I need the fixed half of the top of a white household dock, the part people see first. The datum is the floor at the middle of the dock's front, y to the back.

The shell below offers a deck at z 148.2 with 3.3 mm holes at (40, 30), (126, 30), (40, 218) and (112, 200), reached from underneath. Its outer wall stops at z 152. There the outline runs to x 150.5 and from y 1.5 to 246.5, with outer corners of R30.5, and leans in by 0.6 degrees. At x 11 the wall steps up to full height, and the lid's edge is at x 7. Lid and shell both end at z 161, and this part should line up with them.

It gets wiped, say 10 N in the middle, and nothing is stored on it. No fixing may show. Quantity: 60,000 a year.

Looks lead here. The panel is ABS, moulded in a polished cavity, with a 2.2 mm skin and four bosses behind it for screws from underneath.

The bosses stand on the deck and set the height. The rim stops at z 152.2, 0.2 above the shell's wall, so the joint shows as one even line and the rim never rocks on a high spot. The sides carry on the shell's 0.6 degree lean, and the top edge is rounded by 0.8 mm.

Toward the lid the corners are R22. There the rim alone runs on to x 11.3, so that the shell's outline isn't broken before its step. These two ends rise to z 161 like the rest, with the same 0.8 mm rounding; 1 mm lower, a step would show against the shell and the lid. Where they leave the corners, the hollow behind follows them and keeps the plastic to 3 mm. With plain round corners inside, it would be 4.7 mm thick there, and sink. The shell's own top edge is still sharp beyond the step, and I ask its designer for the same 0.8 mm rounding.

The skin spans 134 mm. With 10 N in the middle it dips by 0.17 × 10 × 134² / (2200 × 2.2³) = 1.3 mm between its rims. The rims sag too, since the bosses that bear them are up to 188 mm apart. On three sides they land on the shell's wall after 0.2 mm, but along the lid the rim hangs 4 mm above the deck. There half the panel, with a second moment of area of about 370 mm⁴, carries half the load and sags by 5 × 188³ / (48 × 2200 × 370) = 0.85 mm. The middle sinks by the mean of the two sides, 0.5 mm. That makes about 1.8 mm in all, still fine for wiping. It would feel soft under a leaning hand, but ribs would risk sink marks in the gloss.

Thick bosses would leave such marks too, and so show where the screws are. At 6.2 mm, for 2.9 mm screws, their walls would be 2.06 mm thick at the skin, 94% of its 2.2 mm, where a gloss face allows about 60%. So these are 4 mm bosses with 1.75 mm pilot holes, whose walls are 1.24 mm there, or 56%. They take 2.2 × 9.5 screws. I ask the shell's designer to shrink the deck's holes from 3.3 to 2.5 mm, so that the bosses and the smaller screw heads bear on the deck.

The model, in FreeCAD:

```python
"""Top panel."""

import math
import FreeCAD as App
import Part
from FreeCAD import Vector

DRAFT = 0.6
WALL = 2.2
SMALL_BOSS_D = 4  # slim, so that no sink marks show over the screws
SMALL_PILOT = 1.75
DOCK_X = 152
DOCK_L = 248
DOCK_R = 32
BASE_TOP = 7
DOCK_DECK = 146
PANEL_SEAM = 152
DOCK_TOP = 161
PANEL_X = 11
PANEL_SCREWS = [(40, 30), (126, 30), (40, 218), (112, 200)]


def poly(corners, z, inset=0):
    """A closed, counterclockwise outline at z, moved in by inset; a corner (x, y, r) is rounded."""
    points = [Vector(c[0], c[1], z) for c in corners]
    bends = []
    for i, corner in enumerate(corners):
        p = points[i]
        u = (p - points[i - 1]).normalize()
        v = (points[(i + 1) % len(points)] - p).normalize()
        nu, nv = Vector(-u.y, u.x, 0), Vector(-v.y, v.x, 0)
        p = p + (nu + nv) * (inset / (1 + nu.dot(nv)))
        if len(corner) < 3:
            bends.append((p, None, p))
            continue
        # inner corners grow as the outline moves in, outer ones shrink
        r = corner[2] - math.copysign(inset, u.cross(v).z)
        half = u.getAngle(v) / 2
        t = r * math.tan(half)
        middle = p + (v - u).normalize() * (r / math.cos(half) - r)
        bends.append((p - u * t, middle, p + v * t))

    edges = []
    for i, (start, middle, end) in enumerate(bends):
        if middle is not None:
            edges.append(Part.Arc(start, middle, end).toShape())
        edges.append(Part.LineSegment(end, bends[(i + 1) % len(bends)][0]).toShape())
    return Part.Wire(edges)


def lean(height):
    return abs(height) * math.tan(math.radians(DRAFT))


def prism(corners, start, end):
    """The outline at height start, extruded to end and narrowing by the draft."""
    return Part.makeLoft([poly(corners, start), poly(corners, end, lean(end - start))], True, True)


def bosses(shape, points, root, tip):
    """Screw bosses, their pilot holes cored down to root."""
    height = root - tip
    r = SMALL_BOSS_D / 2
    posts = [Part.makeCone(r, r + lean(height), height, Vector(x, y, tip)) for x, y in points]
    pilots = [Part.makeCylinder(SMALL_PILOT / 2, height, Vector(x, y, tip)) for x, y in points]
    return shape.fuse(posts).removeSplitter().cut(pilots)


def dock_inset(z):
    return lean(z - BASE_TOP)


def mirrored(*half):
    return list(half) + [(x, DOCK_L - y, *rest) for x, y, *rest in reversed(half)]


edge = dock_inset(PANEL_SEAM)
x1, y0, r = DOCK_X - edge, edge, DOCK_R - edge
# the rim runs on past the rounded corners, to the shell's step; the hollow follows it, so that no thick spot sinks
outside = mirrored((PANEL_X + 5, y0 + 12.9, 22), (PANEL_X + 15.8, y0 + 2.1, 1), (PANEL_X + 0.3, y0 + 2.1), (PANEL_X + 0.3, y0), (x1, y0, r))
inside = mirrored((PANEL_X + 7.2, y0 + 13.8, 19.8), (PANEL_X + 16, y0 + 5), (PANEL_X + 16.6, y0 + WALL), (x1 - WALL, y0 + WALL, r - WALL))

panel = prism(outside, PANEL_SEAM + 0.2, DOCK_TOP)
top_edges = [e for e in panel.Edges
             if e.CenterOfMass.z > DOCK_TOP - 0.01
             and e.CenterOfMass.x > PANEL_X + 1]  # all but the rim's two ends at the step
panel = panel.makeFillet(0.8, top_edges)
panel = panel.cut(prism(inside, PANEL_SEAM + 0.2, DOCK_TOP - WALL))
panel = bosses(panel, PANEL_SCREWS, DOCK_TOP - WALL, DOCK_DECK + WALL)

result = panel
Part.show(result)
```
